Design the left wall of a tracked mower's welded body, 300 a year. It ties track, drive, lift and covers together. Measure from the front lift pivot, back and up.

- Lift pivots: 25 mm sleeves at 0 and 324 back.
- Two crank pins, 20 and 22 mm thick, cross the wall 65 and 121 mm from the front pivot. They swing from 18 degrees ahead of upright to 27 behind.
- Actuator pin, M8: 233 back, 63 up.
- Gearbox: axis 576 back, 22 down; 62 mm nose; four M8 at 84 × 76. Bosses 3 mm proud lie 102 to 158 above the axis, up to 62 either side.
- Track beam: top 205 down, from 50 ahead to 685 back, centred 90 outside the wall's inner face. It brings 1,020 N. Its window for the track's tension nuts, 170 to 225 back and from 49 outside that face, must stay open.
- Bumper bolts, M8: 49 and 105 ahead, 39 down.
- Two 80 mm fans: 753 back, 46 and 135 up.
- Covers rest on the upper edge, which peaks 372 back, 293 up.
- Side rail: 80 × 40 mm tube, welded to the inner face; top 25 up, from 122 ahead to 493 back.
- Hood strut's upper screw: 304 back, 227 up, driven from outside through the wall.

Wet grass and rain.

All these axes must agree, so I put them in one 3 mm S235 sheet and let the laser place every hole in one set-up.

The foot is folded outward with a 3 mm inside radius and reaches 65 mm out, 35 mm of it over the track beam, which gives the weld a flat seat. The beam's load makes 1,020 × 0.09 = 92 N m. Over 631 mm of wall that is 97 MPa at rest, too much for shocks, so the wall stays flat there to take welded stiffeners.

One large window clears both crank pins. A tongue of 13 mm radius reaches into it and holds the actuator's pin. A lobed opening clears the gearbox bosses, so that the case seats flat. Each fan gets seven slots of 6 × 80 mm, which keep the wall whole between them.

The inner corner where the deep part of the wall meets the shallow front has a 50 mm radius. Outline and window edges are broken 0.3 mm for hands. Smaller holes take latches and tray screws. Bare S235 would rust in wet grass, so the body is painted after welding.

The part in CadQuery (millimetres):

```python
"""Left side plate."""

import math
import cadquery as cq


def sin(degrees):
    return math.sin(math.radians(degrees))


def cos(degrees):
    return math.cos(math.radians(degrees))


def tan(degrees):
    return math.tan(math.radians(degrees))


def polar(centre, radius, degrees):
    return centre[0] + radius * cos(degrees), centre[1] + radius * sin(degrees)


def tangent_angle(a, b):
    """The outward normal of the line that runs anticlockwise from circle a to circle b, each (x, y, radius)."""
    dx, dy = b[0] - a[0], b[1] - a[1]
    return math.degrees(math.atan2(dy, dx) - math.acos((a[2] - b[2]) / math.hypot(dx, dy))) % 360


CLEAR = {3: 3.4, 4: 4.5, 5: 5.5, 6: 6.6, 8: 9, 10: 11, 12: 13, 20: 20.5}
CLINCH = {4: (5.4, 7.9, 2), 5: (6.4, 8.7, 2), 6: (8.7, 11, 4)}  # shank, body, height
EDGE_BREAK = 0.3  # brushed onto the cut edges of the long sheets that a hand meets
SIDE_Y = 315
SIDE_T = 3
NOSE, PEAK, TAIL = (-373, 450, 131), (49, 656, 0), (411, 481, 123)
FRONT_SLOPE, REAR_SLOPE = tangent_angle(PEAK, NOSE) - 90, 90 - tangent_angle(TAIL, PEAK)
TAIL_X, TAIL_LOW, SILL_Z, FLOOR_Z, FLOOR_END = TAIL[0] + TAIL[2], 458, 306, 295, 488
WALL_FRONT, WALL_ROUND, WALL_REAR, WALL_HEEL = -259, 50, 400, (372, 174)
FOOT_Y = 380
WINDOW_TIP, WINDOW_CHIN, WINDOW_ARC, WINDOW_TOP, WINDOW_REAR, WINDOW_HEEL = (-402, 488), (-364, 394), 149, 502, -80, -109
WINDOW_KNEE, TONGUE_R = -270, 13
GEAR_WINDOW = ((0, 136, 36), (-44, 127, 26), (44, 127, 26), (0, 112, 30))  # lobes, from the gearbox's axis
VENT_X, VENT_Z, VENT_SLOT, VENT_PITCH, VENT_COUNT = 430, (498, 409), (6, 80), 11, 7
VENT_SCREW_Z, TRAY_SCREWS = (545, 362), ((413, 315), (468, 315))
ACCESS_D = 30
PLUG_WELDS, PLUG_WELD = ((-284, 381), (-43, 381)), (22, 4)  # slots through which the rail is welded
RAIL_X = (-445, 170)
SPROCKET = (253, 341)
BEAM_TOP = 158
BEAM_WINDOW = (-153, -98)
BEAM_WINDOW_Y = 364
GEARBOX_NOSE = (62, 52)
GEARBOX_BOLTS = (84, 76)
PIVOT = (-323, 363)
CRANK_SPACING = 324
CRANK_LEAN = 13.5
CRANK_PIN = 65
SLEEVE_D = 25
PIVOTS = (PIVOT, (PIVOT[0] + CRANK_SPACING, PIVOT[1]))
ROD_PIN = polar(PIVOT, CRANK_PIN, 90 + CRANK_LEAN)
ACTUATOR_PIN = (-90, ROD_PIN[1])
LUG_HOLE = 8.4
STRUT_TOP = (-19, 590)
LATCH_X = -378
LATCH_SCREWS = (-34, -61)
BUMPER_BOLTS = ((-428, 324), (-372, 324))


def corners(body, *points):
    """The upright edges of a body that stand nearest to the given points."""
    edges = body.edges("|Z").vals()
    return body.newObject([min(edges, key=lambda e: math.dist(e.Center().toTuple()[:2], p)) for p in points])


def top_z(x):
    """The height of the side plates' straight top edges."""
    return PEAK[1] - abs(x - PEAK[0]) * tan(FRONT_SLOPE if x < PEAK[0] else REAR_SLOPE)


LATCH_HOLES = [polar((LATCH_X, top_z(LATCH_X)), v, 90 + FRONT_SLOPE) for v in LATCH_SCREWS]


def actuator_window():
    knee = (WINDOW_KNEE, WINDOW_TOP)
    brow, lap, heel = (WINDOW_REAR, WINDOW_TOP), (WINDOW_REAR, ACTUATOR_PIN[1] + 4), (WINDOW_HEEL, WINDOW_CHIN[1])
    window = (
        cq.Workplane("XY")
        .moveTo(*WINDOW_TIP)
        .radiusArc(knee, WINDOW_ARC)
        .lineTo(*brow)
        .lineTo(*lap)
        .lineTo(*ACTUATOR_PIN)
        .lineTo(*heel)
        .lineTo(*WINDOW_CHIN)
        .close()
        .extrude(SIDE_T)
    )
    window = window.cut(cq.Workplane("XY").pushPoints([ACTUATOR_PIN]).circle(TONGUE_R).extrude(SIDE_T))
    window = corners(window, brow, heel, WINDOW_CHIN).fillet(8)
    return corners(window, WINDOW_TIP).fillet(3)


def gearbox_seat():
    """The holes for a gearbox's nose and bolts."""
    return (
        cq.Workplane("XY", origin=(*SPROCKET, 0))
        .circle(GEARBOX_NOSE[0] / 2 + 0.25)
        .rarray(*GEARBOX_BOLTS, 2, 2)
        .circle(CLEAR[8] / 2)
        .extrude(SIDE_T)
    )


def make_left_side_plate():
    """Lies as seen from the left, with its inner face on z = 0. Its foot is folded out over the track beam.
    x runs back and y up; the front lift pivot is at (-323, 363)."""
    fold, knee, chin = BEAM_TOP + 2 * SIDE_T, (WALL_FRONT, SILL_Z), (RAIL_X[0], SILL_Z)
    foot_length = WALL_HEEL[0] - WALL_FRONT
    nose_start = 90 + FRONT_SLOPE
    nose_end = 360 - math.degrees(math.acos((chin[0] - NOSE[0]) / NOSE[2]))

    plate = (
        cq.Workplane("XY")
        .moveTo(*chin)
        .lineTo(*knee)
        .lineTo(WALL_FRONT, fold)
        .lineTo(WALL_HEEL[0], fold)
        .lineTo(*WALL_HEEL)
        .lineTo(WALL_REAR, WALL_HEEL[1] + 10)
        .lineTo(WALL_REAR, FLOOR_Z)
        .lineTo(FLOOR_END, FLOOR_Z)
        .lineTo(TAIL_X, TAIL_LOW)
        .lineTo(TAIL_X, TAIL[1])
        .threePointArc(polar(TAIL, TAIL[2], (90 - REAR_SLOPE) / 2), polar(TAIL, TAIL[2], 90 - REAR_SLOPE))
        .lineTo(*PEAK[:2])
        .lineTo(*polar(NOSE, NOSE[2], nose_start))
        .threePointArc(polar(NOSE, NOSE[2], (nose_start + nose_end) / 2), polar(NOSE, NOSE[2], nose_end))
        .close()
        .extrude(SIDE_T)
    )
    plate = corners(plate, PEAK[:2]).fillet(10)
    plate = corners(plate, knee).fillet(WALL_ROUND)
    plate = corners(plate, chin, (FLOOR_END, FLOOR_Z), (WALL_REAR, FLOOR_Z)).fillet(4)

    plate = plate.cut(actuator_window()).cut(gearbox_seat())
    for u, v, radius in GEAR_WINDOW:
        plate = plate.pushPoints([(SPROCKET[0] + u, SPROCKET[1] + v)]).circle(radius).cutBlind(SIDE_T)
    for z in VENT_Z:
        vents = cq.Workplane("XY", origin=(VENT_X, z, 0)).rarray(VENT_PITCH, 1, VENT_COUNT, 1).rect(*VENT_SLOT)
        plate = plate.cut(vents.extrude(SIDE_T))
    plate = plate.pushPoints(PLUG_WELDS).slot2D(*PLUG_WELD).cutBlind(SIDE_T)
    for diameter, places in (
        (SLEEVE_D + 0.2, PIVOTS),
        (CLEAR[8], BUMPER_BOLTS),
        (CLEAR[5], TRAY_SCREWS),
        (CLEAR[6], [(VENT_X, z) for z in VENT_SCREW_Z]),
        (ACCESS_D, [STRUT_TOP]),
        (LUG_HOLE, [ACTUATOR_PIN]),
        (CLINCH[4][0], LATCH_HOLES),
    ):
        plate = plate.pushPoints(places).circle(diameter / 2).cutBlind(SIDE_T)

    # the foot, with an inside radius of one thickness
    foot = (
        cq.Workplane("YZ", origin=(WALL_FRONT, 0, 0))
        .moveTo(BEAM_TOP, FOOT_Y - SIDE_Y)
        .lineTo(BEAM_TOP, 2 * SIDE_T)
        .tangentArcPoint((fold, 0), relative=False)
        .lineTo(fold + 5, 0)
        .lineTo(fold + 5, SIDE_T)
        .lineTo(fold, SIDE_T)
        .tangentArcPoint((BEAM_TOP + SIDE_T, 2 * SIDE_T), relative=False)
        .lineTo(BEAM_TOP + SIDE_T, FOOT_Y - SIDE_Y)
        .close()
        .extrude(foot_length)
    )
    beam_window = (
        cq.Workplane("XY")
        .box(BEAM_WINDOW[1] - BEAM_WINDOW[0], fold, FOOT_Y, centered=False)
        .translate((BEAM_WINDOW[0], 0, BEAM_WINDOW_Y - SIDE_Y))
    )
    plate = plate.union(foot).cut(beam_window)

    # The edges along the outline and windows, on both faces, but not the bend lines.
    # Round holes stay square, for clinched parts and bolts.
    return (
        plate.edges()
        .filter(lambda e: not e.IsClosed() and round(e.Length(), 3) not in (SIDE_T, foot_length))
        .chamfer(EDGE_BREAK)
    )


result = make_left_side_plate()
```
